This live housing of a robot welding torch, 600 a year, takes 350 A from a plate on top to an M6 cable lug underneath. From the flange centre on the upright axis, it meets an insulated bracket 20 mm behind, with six M5 screws on a 58 mm circle at 30, 5 and -20 degrees either side; a 9.95 mm sleeve rises 3.1 mm in it, and its 26 mm disc, resting at +2.5, works a switch on a 28 x 8 mm carrier, set from behind. An M28 x 1 plug and an M8 x 0.5 socket (14.5 mm left, 13 mm behind) enter the top at +24; a holder of 30 mm bore hangs at -24 on four M3 screws at 22.75 mm radius, 40 degrees off left-right, round a spring 27 mm outside, 20 inside, within which a tilting shaft must stop at -57.9 against 1.6 kN.

Flange, foot, lug ear and side pad point different ways, so I cast the body by the lost-wax process in CC754S brass and machine its seats, bores, pocket and threads. Brass also carries the current.

An 18.5 mm nose runs down inside the spring to -57.9. It stops the shaft with its end face, and its 10 mm bore guides the sleeve over 59 mm. A 29.95 mm register, 4 mm long, centres the holder and seats the spring.

Above the guide a 27 mm chamber clears the disc, under the M28 thread. The switch pocket opens from the bracket side, so the switch can be set before a round cover closes it. The cover's recess is 3.7 mm deep, which keeps the bracket face clear. A 4.5 mm channel takes the wires from pocket to socket. The ear is 7 mm thick for the M6 bolt, and the pad has a spare M6 seat for the same lug.

The part in FreeCAD (millimetres):

```python
"""Torch body. Bolts to the robot's bracket, guides the sleeve and houses the switch."""

import FreeCAD as App
import Part
from FreeCAD import Vector
from math import cos, radians, sin, sqrt

M2 = (2, 0.4)
M3 = (3, 0.5)
M6 = (6, 1)
M8F = (8, 0.5)
M28F = (28, 1)
LEAD = 0.5
ROOT_R = 0.5
FLANGE_Z = 270
SWING_Z = 203.5
LIFT = 3.1
BODY_R, BODY_HALF = 20, 24
FLANGE_D, FLANGE_T, BOLT_CIRCLE, BOLT_HOLE, BOLT_ANGLES = 66, 7, 58, 5.5, (30, 5, -20)
FOOT_D, FOOT_T = 54, 7
PAD_R, PAD_W, PAD_Z, PAD_ANGLE = 28, 20, -2, -135
PAD_FLAT = sqrt(PAD_R**2 - (PAD_W / 2) ** 2)
PAD_THREAD = 8  # spare seat for the power strap
EAR_AT, EAR_W = (-30, 3.5), 15  # seat of the power strap
REGISTER_D, REGISTER_L, NOSE_D, SLIDE_D = 29.95, 4, 18.5, 10
CHAMBER_D, CHAMBER_FLOOR, CHAMBER_THREAD = 27, 1.5, 10
SOCKET_AT, SOCKET_THREAD, CHANNEL_D, CHANNEL_L = (-14.5, 13), 6, 4.5, 27  # way of the sensor wires
COVER_Z = -3
COVER_CIRCLE = 29
COVER_THREAD = 4.2
RECESS_D = 38.5
RECESS_DEPTH = 3.7
POCKET_W, POCKET_Z, POCKET_R, POCKET_FLOOR = 32, (-11, 4.5), 3.5, 6.25
CARRIER_PITCH = 21
CARRIER_THREAD = 4.2
SWITCH = (12.8, 5.8, 6.5)
SWITCH_BASE = 1.5
PLUNGER_OUT = 0.25
RECESS_Y = BODY_R - RECESS_DEPTH
DISC_AT = 69
BOSS_TOP = 5.5
NOSE_Z = SWING_Z + BOSS_TOP + LIFT
SWITCH_Z = SWING_Z + DISC_AT - PLUNGER_OUT - SWITCH[2] + SWITCH_BASE
SCREW_R = 22.75
SCREW_ANGLE = 40
SCREW_THREAD = 4.8

UP = Vector(0, 0, 1)
DOWN = Vector(0, 0, -1)
FORWARD = Vector(0, -1, 0)  # away from the robot's bracket


def polar(r, angle):
    return r * cos(radians(angle)), r * sin(radians(angle))


def core(thread):
    """The tap drill of a thread."""
    return thread[0] - thread[1]


BOLT_HOLES = [(side * x, z) for side in (1, -1) for x, z in (polar(BOLT_CIRCLE / 2, a) for a in BOLT_ANGLES)]
HOLDER_SCREWS = [polar(SCREW_R, a) for a in (SCREW_ANGLE, 180 - SCREW_ANGLE, 180 + SCREW_ANGLE, -SCREW_ANGLE)]
COVER_SCREWS = [polar(COVER_CIRCLE / 2, 45 + 90 * k) for k in range(4)]
CARRIER_SCREWS = (-CARRIER_PITCH / 2, CARRIER_PITCH / 2)


def turn(z, *steps):
    """Revolves a shaft that rises from z: each step is (diameter, top), or (diameter, top diameter, top) for a taper."""
    points = [(0, z)]
    for *ds, top in steps:
        points += [(ds[0] / 2, z), (ds[-1] / 2, top)]
        z = top
    points = list(dict.fromkeys(points + [(0, z)]))
    profile = Part.makePolygon([Vector(x, 0, h) for x, h in points + points[:1]])
    return Part.Face(profile).revolve(Vector(0, 0, 0), UP, 360)


def sink(places, direction, d, depth):
    """Holes that go down from the given places."""
    return Part.makeCompound([Part.makeCylinder(d / 2, depth, place, direction) for place in places])


def tapped(places, direction, thread, depth):
    """Blind tapped holes, drilled two pitches deeper than their thread."""
    drilled = sink(places, direction, core(thread), depth + 2 * thread[1])
    return sink(places, direction, thread[0], depth).fuse(drilled)


def barrel(d, width, thickness):
    """A round plate with two flats, width apart."""
    r, h = d / 2, width / 2
    x = sqrt(r**2 - h**2)
    a, b, c, e = Vector(-x, -h, 0), Vector(x, -h, 0), Vector(x, h, 0), Vector(-x, h, 0)
    outline = Part.Wire([
        Part.LineSegment(a, b).toShape(),
        Part.Arc(b, Vector(r, 0, 0), c).toShape(),
        Part.LineSegment(c, e).toShape(),
        Part.Arc(e, Vector(-r, 0, 0), a).toShape(),
    ])
    return Part.Face(outline).extrude(Vector(0, 0, thickness))


def arc_plate(arc, corners, z, thickness):
    """A plate bounded by an arc of three points and by straight lines from its end through the corners."""
    start, middle, end = [Vector(x, y, z) for x, y in arc]
    lines = Part.makePolygon([end] + [Vector(x, y, z) for x, y in corners] + [start])
    outline = Part.Wire([Part.Arc(start, middle, end).toShape()] + lines.Edges)
    return Part.Face(outline).extrude(Vector(0, 0, thickness))


def body_casting():
    # Round in front, square behind.
    casting = arc_plate(
        [(-BODY_R, 0), (0, -BODY_R), (BODY_R, 0)],
        [(BODY_R, BODY_R), (-BODY_R, BODY_R)],
        -BODY_HALF,
        2 * BODY_HALF,
    )
    flange = barrel(FLANGE_D, 2 * BODY_HALF, FLANGE_T)
    flange = flange.rotated(Vector(0, 0, 0), Vector(1, 0, 0), 90).translated(Vector(0, BODY_R, 0))
    foot = barrel(FOOT_D, 2 * BODY_R, FOOT_T).translated(Vector(0, 0, -BODY_HALF))
    ear_x, ear_y = EAR_AT
    ear = arc_plate(
        [(ear_x, ear_y + EAR_W / 2), (ear_x - EAR_W / 2, ear_y), (ear_x, ear_y - EAR_W / 2)],
        [(0, ear_y - EAR_W / 2), (0, ear_y + EAR_W / 2)],
        -BODY_HALF,
        FOOT_T,
    )
    pad = arc_plate(
        [(PAD_FLAT, PAD_W / 2), polar(PAD_R, 45), (-PAD_W / 2, PAD_FLAT)],
        [(-PAD_W / 2, -PAD_W / 2), (PAD_FLAT, -PAD_W / 2)],
        PAD_Z - PAD_W / 2,
        PAD_W,
    ).rotated(Vector(0, 0, 0), UP, PAD_ANGLE)
    casting = casting.fuse(flange).fuse(foot).fuse(ear).fuse(pad).removeSplitter()
    # The root of the pad, where it meets the round front
    root = App.BoundBox(
        -BODY_R - 1, -BODY_R - 1, PAD_Z - PAD_W / 2 - 1,
        BODY_R + 1, 0, PAD_Z + PAD_W / 2 + 1,
    )
    casting = casting.makeFillet(ROOT_R, [e for e in casting.Edges if root.isInside(e.BoundBox)])
    nose = turn(
        NOSE_Z - FLANGE_Z,
        (NOSE_D, -BODY_HALF - REGISTER_L),
        (REGISTER_D - 2 * LEAD, REGISTER_D, -BODY_HALF - REGISTER_L + LEAD),
        (REGISTER_D, -BODY_HALF),
    )
    return casting.fuse(nose)


bore = turn(
    NOSE_Z - FLANGE_Z,
    (SLIDE_D, CHAMBER_FLOOR - LEAD),
    (SLIDE_D, SLIDE_D + 2 * LEAD, CHAMBER_FLOOR),
    (CHAMBER_D, BODY_HALF - CHAMBER_THREAD),
    (M28F[0], BODY_HALF),
)
body = body_casting().cut(bore)

socket = [Vector(*SOCKET_AT, BODY_HALF)]
body = body.cut(tapped(socket, DOWN, M8F, SOCKET_THREAD)).cut(sink(socket, DOWN, CHANNEL_D, CHANNEL_L))

underside = [Vector(x, y, -BODY_HALF) for x, y in HOLDER_SCREWS]
body = body.cut(tapped(underside, UP, M3, SCREW_THREAD))

body = body.cut(sink([Vector(*EAR_AT, FOOT_T - BODY_HALF)], DOWN, M6[0], FOOT_T))

pad_face = Vector(*polar(PAD_FLAT, PAD_ANGLE), PAD_Z)
body = body.cut(tapped([pad_face], Vector(*polar(-1, PAD_ANGLE), 0), M6, PAD_THREAD))

body = body.cut(sink([Vector(x, BODY_R, z) for x, z in BOLT_HOLES], FORWARD, BOLT_HOLE, FLANGE_T))
body = body.cut(sink([Vector(0, BODY_R, COVER_Z)], FORWARD, RECESS_D, RECESS_DEPTH))
cover = [Vector(x, RECESS_Y, COVER_Z + z) for x, z in COVER_SCREWS]
body = body.cut(tapped(cover, FORWARD, M2, COVER_THREAD))

pocket = Part.makeBox(
    POCKET_W,
    RECESS_Y - POCKET_FLOOR,
    POCKET_Z[1] - POCKET_Z[0],
    Vector(-POCKET_W / 2, POCKET_FLOOR, POCKET_Z[0]),
)
corners = [e for e in pocket.Edges if abs(e.tangentAt(e.FirstParameter).y) > 0.9]
body = body.cut(pocket.makeFillet(POCKET_R, corners))

carrier = [Vector(x, POCKET_FLOOR, SWITCH_Z - FLANGE_Z) for x in CARRIER_SCREWS]
body = body.cut(tapped(carrier, FORWARD, M2, CARRIER_THREAD))

result = body
Part.show(result)
```
